- Joins the screwed-in body of a thermocouple feedthrough to the cap carrying its four wire seals. Vacuum inside, 1 bar outside.
- Datum: floor of the body's socket, 19.1 mm across and 4.5 mm deep, with a 15 mm bore through the floor. Body: stainless 304.
- Cap: 0.8 mm stainless 304. Its flat rim lies at 26.6 mm, touching from 26.1 to 27.5 mm diameter. It is joined after its seals are brazed.
- Four live seal caps, 4.45 mm across on a 7.9 mm square about the axis, reach down to 26.0 mm, their wires into the body. Keep 1 mm away.
- A 22.2 mm spanner comes from the side: stay within 22 mm across up to 20 mm.
- Load: 99 N through the cap's rim toward the body (59 N air, 40 N plugging).
- Helium leakage below 1e-9 mbar l/s; −100 to 230 °C fitted, 450 °C bake.
- 3,000 a year.

The socket is narrow and the cap's rim wide, so I make a tube with a flat lip, in stainless 304 like both neighbours. Flaring a 19.05 mm tube to 27.5 mm would stretch its edge by 44% and thin it. I turn the neck from thick tube, which also holds the braze fit.

The foot is 19.05 mm across, leaving 0.05 mm on the diameter for filler, and is brazed over the socket's full 4.5 mm. That joint bears the bake.

The lip is 0.8 mm thick, like the cap's rim, so the two edges melt together in an edge weld and little heat reaches the brazes. With 99 N at its edge, 4.6 mm from the wall's middle, the bend sees about 6 × 99 × 4.6/(57.3 × 0.8²) = 75 MPa. Annealed 304 yields at about 200 MPa cold.

The bore is 17.45 mm. A sharp mouth would come within 0.9 mm of the seal caps; its 1.6 mm radius leaves 1.1 mm.

The part in OpenSCAD (millimetres):

```openscad
// Neck.

$fn = 96;

HEX_AT = 18.5;
HEX_L = 9.5;
HEX_END = HEX_AT + HEX_L;
FOOT_L = 0.4;
BODY_L = HEX_END + FOOT_L;
SOCKET_D = 19.1;
SOCKET_L = 4.5;
BRAZE_GAP = 0.05;  // on the diameter of every brazed fit
WALL = 0.8;
RIM_D = 27.5;
RIM_AT = 50.5;
RIM_BEND_R = 0.8;
RIM_EDGE_R = 0.35;
NECK_D = SOCKET_D - BRAZE_GAP;
NECK_AT = BODY_L - SOCKET_L;
NECK_L = RIM_AT - NECK_AT;
neck_r = (NECK_D - WALL) / 2;

// Points of an arc about c, from angle a0 to a1.
function arc(c, r, a0, a1, steps = $fn / 4) =
    [for (i = [0:steps]) let (a = a0 + (a1 - a0) * i / steps) c + r * [cos(a), sin(a)]];

// The wall in (r, z): a straight neck that bends out into a flat rim.
module neck_profile() {
    bend = [neck_r + WALL / 2 + RIM_BEND_R, NECK_L - WALL - RIM_BEND_R];
    edge = [RIM_D / 2 - RIM_EDGE_R, NECK_L - WALL + RIM_EDGE_R];

    polygon(concat(
        [[neck_r - WALL / 2, 0], [neck_r + WALL / 2, 0]],
        arc(bend, RIM_BEND_R, 180, 90),
        arc(edge, RIM_EDGE_R, -90, 0),
        [[RIM_D / 2, NECK_L]],
        arc(bend, RIM_BEND_R + WALL, 90, 180)
    ));
}

module neck() {
    rotate_extrude() neck_profile();
}

neck();
```
